Two hubs a year are needed to join the drive wheels of a 14 kg indoor robot to their axles. All distances run outward from the axle's shoulder.

- Axle: 9.97 mm in diameter, ending at 33 mm. It has a flat 0.5 mm deep from 1 to 9 mm.
- Wheel rim: its mounting face is at 34 mm. It has a 16 mm centre bore, an 8 mm web and three 3.4 mm holes on a 26 mm circle.
- The rim's recess, 49 mm across, surrounds the hub from 25.5 mm outward.
- The tyre, 80 mm across, begins at 24 mm. A fixed housing ends 4 mm behind the shoulder.
- Load: 70 N at 36 mm, and 2.4 N m of drive torque in either direction.
- The wheel must come off its axle with hand tools.

The hub must run true to both axle and rim, so its bore, rim face and pilot are all turned about one axis. 6061-T6 bar suits the light load and the lathe.

The reamed 10 mm bore covers all 33 mm of the axle, which keeps the wheel square. A 15.95 mm pilot, 4 mm long, centres the rim. Three M3 threads, 10 mm deep, take its screws. The body there is 36 mm across, which leaves 3.5 mm of metal outside the threads and clears the rim's recess.

Next to the shoulder the hub steps down to 22 mm for 8 mm of its length. The wall there is 6 mm, right for a short M4 set screw, placed 4 mm out so that it lands on the axle's flat. A key can reach it between the housing and the tyre. The peak torque is 2.4 N m / 5 mm = 480 N at the axle's surface.

CAD program (CadQuery, mm):

```python
"""Wheel hub. z is the distance from the robot's centre line; the axle's shoulder is at z = 117."""

import cadquery as cq

PITCH = {2.5: 0.45, 3: 0.5, 4: 0.7, 8: 1.25}  # ISO 261, coarse
LEAD_IN = 0.4

WHEEL_X = 153
STUB_D = 10
HUB_FROM = 117
HUB_SCREW_X = 121
HUB_D = 36
HUB_PILOT = 16
HUB_BOSS = (22, 125)
RIM_WEB = 8
RIM_SCREWS = (26, 3)  # pitch circle, count


def round_body(*points):
    """A round piece through (diameter, z) corners."""
    return (
        cq.Workplane("XZ")
        .polyline([(d / 2, z) for d, z in points])
        .close()
        .revolve(360, (0, 0, 0), (0, 1, 0))
    )


def tapped(size, depth):
    """A blind tapped hole: the thread, three more pitches of tap drill, and the drill's point."""
    core, floor = size - PITCH[size], -depth - 3 * PITCH[size]
    return round_body((0, 0), (size, 0), (size, -depth), (core, -depth), (core, floor), (0, floor - 0.3 * core))


RIM_FACE = WHEEL_X - RIM_WEB / 2 + 2

(boss_d, boss_to), pilot = HUB_BOSS, HUB_PILOT - 0.05
hub = round_body(
    (STUB_D, HUB_FROM), (boss_d, HUB_FROM), (boss_d, boss_to), (HUB_D, boss_to), (HUB_D, RIM_FACE),
    (pilot, RIM_FACE), (pilot, RIM_FACE + 4), (STUB_D, RIM_FACE + 4))

# a lead-in on each square outside corner
hub = hub.faces("<Z or >Z").edges().chamfer(LEAD_IN)
hub = hub.edges("%CIRCLE").edges(cq.selectors.RadiusNthSelector(-1)).chamfer(LEAD_IN)

rim_screw = tapped(3, 10).val()
screw_circle, screw_count = RIM_SCREWS
hub = hub.cut(
    cq.Workplane("XY", origin=(0, 0, RIM_FACE))
    .polarArray(screw_circle / 2, 0, 360, screw_count)
    .eachpoint(lambda place: rim_screw.moved(place), useLocalCoordinates=True)
)
hub = hub.cut(cq.Workplane("YZ", origin=(0, 0, HUB_SCREW_X)).circle(4 / 2).extrude(boss_d / 2))  # M4

result = hub
```
